Connects a heavy cable to the foot of a water-cooled electrode under a vacuum chamber.

- Electrode: M20 × 1.5 stud, vertical. Two thin nuts, 30 mm across flats, clamp this part between them.
- Cable: 120 mm² with an M10 lug. The lug's palm is 28 mm wide and reaches 13 mm from its bolt toward the electrode. The cable hangs down.
- Current: 200 A at 10 V for the length of a deposition, in still air. Aim for under 3 A/mm².
- A spanner must get round the M20 nuts with the lug in place.
- The next electrode stands 90 mm to the side.
- 120 pieces a year. The part is outside the vacuum.

At 200 A the narrowest section decides the size, and that is beside the electrode's hole.

- **Material:** ETP copper, for its conductivity. Outside the vacuum it need not be the oxygen-free grade.
- **Process:** laser-cut from 6 mm sheet and tumbled. A flat shape needs nothing more.
- **Width:** 32 mm, just over the nuts' flats. Beside the 20.5 mm hole (32 - 20.5) × 6 = 69 mm² remain. Even if all the current crossed there, that is 2.9 A/mm². At the 11 mm lug hole it is 1.6 A/mm².
- **Reach:** 45 mm between the holes. The palm ends 32 mm from the stud's axis and the nut's corners lie at 17.3 mm, so nearly 15 mm stay free for the spanner.
- **Ends:** 16 mm beyond each hole's centre, with 5 mm corner radii.

The part in CadQuery (millimetres):

```python
"""Cable flag. Clamped between the electrode's nuts; takes an M10 lug."""

import cadquery as cq

CLEAR = {3: 3.4, 4: 4.5, 5: 5.5, 6: 6.6, 8: 9, 10: 11}
ELECTRODE_D = 20
FLAG = (32, 45, 6)

wide, reach, thick = FLAG

result = (
    cq.Workplane("XY")
    .center(0, reach / 2)
    .box(wide, reach + wide, thick, centered=(True, True, False))
    .edges("|Z")
    .fillet(5)
    .faces(">Z")
    .workplane(origin=(0, 0, 0))
    .pushPoints([(0, 0)])
    .hole(ELECTRODE_D + 0.5)
    .pushPoints([(0, reach)])
    .hole(CLEAR[10])
)
```
